The outlet side of a generator set's radiator needs a guard that a 12 mm finger can't pass, and that hinders the cooling air as little as possible. It closes a steel frame 550 mm wide and 670 high. From the middle of the frame's lower edge, the radiator's core spans ±262 mm sideways and 73 to 615 mm in height; the frame's side flanges cover all beyond ±250. M6 nuts sit in these flanges at ±260, at heights of 35, 341 and 647 mm. The guard is knocked now and then in transport. 200 are needed a year.

Air and fingers want opposite things, so slots are the answer: narrow one way, long the other. They are 8 mm wide and 130 long, with 4 mm bars between them. There are 41 side by side in four rows, 164 in all. Together they open 164 x 8 x 130 = 0.171 m², or 60% of the core's 524 x 542.

One slot over the full height would leave bars 540 mm long that a knock could spread. The cross-bars between the rows, 7 mm high, tie them together. The field of slots ends at ±244, just inside the flanges, where more slots would open onto steel.

The sheet is 1.5 mm DC01, 544 x 670, flat and cut by laser; the frame behind it gives the stiffness, so it needs no folded edge. Six holes of 7.5 mm leave play for M6.

The part in CadQuery (millimetres):

```python
"""Radiator grille.

Y runs sideways, Z up, and X outward with the air. The middle of the frame's
lower edge lies at (713, 0, -43), so a height above that edge is z + 43.
"""

import cadquery as cq

RADIATOR_LOW = -50
RADIATOR_HIGH = 627
RADIATOR_FRONT = 713
GRILLE_SPOTS = [(side * 260, z) for side in (-1, 1) for z in (-8, 298, 604)]

plate = (
    cq.Workplane("YZ", origin=(RADIATOR_FRONT, 0, (RADIATOR_LOW + 7 + RADIATOR_HIGH) / 2))
    .rect(2 * 272, RADIATOR_HIGH - (RADIATOR_LOW + 7))
    .extrude(1.5)
    .edges("|X")
    .fillet(4)
)

slots = (
    cq.Workplane("YZ", origin=(RADIATOR_FRONT, 0, 96 + 137 * 1.5))
    .rarray(12, 137, 41, 4)
    .rect(8, 130)
    .extrude(1.5)
)

holes = (
    cq.Workplane("YZ", origin=(RADIATOR_FRONT, 0, 0))
    .pushPoints(GRILLE_SPOTS)
    .circle(7.5 / 2)
    .extrude(1.5)
)

grille = plate.cut(slots).cut(holes)

result = grille
```
